While a camera is loaded, hand-drawn pins secure a studio pedestal. Two hold its gas-lifted column down; one holds the tilting cradle level. One design serves all three places.

Datum: the holder's front face, on the pin's axis.

- Column: 12 mm bore through a 30 mm holder, a 6 mm gap, then a 2 mm wall with a 13.5 mm hole.
- Cradle: 12 mm bore through a 20 mm holder, a 6 mm gap, then a 35 mm plate with a 12.5 mm hole.
- Drawn back, the tip must be flush with the front face.
- An M4 thumb screw in the holder presses on the pin, in or out.
- Column places: a proximity sensor, its face 13 mm from the axis and centred 57.5 mm behind the front face, must see the grip when the pin is drawn back.
- With the head off, the gas lifts with 3 kN; either pin may have to hold it alone.
- 120 a year.

The worst case is one pin holding 3 kN at the middle of the thin wall, 7 mm from its holder. On an 11.94 mm shank that bends with 3,000 × 7 / 167 = 126 MPa, below the yield of about 205 MPa for 304. An 8 mm pin would see over 400 MPa and bend. Stainless also stays smooth without a coating that the thumb screw would mark.

The shank is 50 mm long. In the 30 mm holder it can move 20 mm, which takes it through the wall and 12 mm beyond. In the 20 mm holder it moves 30 mm and enters the plate by 24 mm.

The grip is a plain knob, 22 mm across and 15 mm long, turned in one piece with the shank. Drawn back, it is centred on the sensor with 2 mm to spare. Its shoulder stops the pin at full depth, and a 1 mm chamfer on the tip finds the hole.

CAD program (OpenSCAD, mm):

```openscad
// Locking pin.

$fn = 96;

PIN_D = 12;
PIN_THROW = 20;
LUG = [44, 30, 26];
PIN_SHANK = PIN_THROW + LUG[1];
PIN_KNOB = 15;
PIN_R = PIN_D / 2 - 0.03;
KNOB_R = 11;
CHAMFER = 1;

// The (r, z) corners of the turned profile.
LOCK_PIN = [
    [0, 0],
    [PIN_R - CHAMFER, 0],
    [PIN_R, CHAMFER],
    [PIN_R, PIN_SHANK],
    [KNOB_R - CHAMFER, PIN_SHANK],
    [KNOB_R, PIN_SHANK + CHAMFER],
    [KNOB_R, PIN_SHANK + PIN_KNOB - CHAMFER],
    [KNOB_R - CHAMFER, PIN_SHANK + PIN_KNOB],
    [0, PIN_SHANK + PIN_KNOB]
];

module locking_pin() {
    rotate_extrude()
        polygon(LOCK_PIN);
}

locking_pin();
```
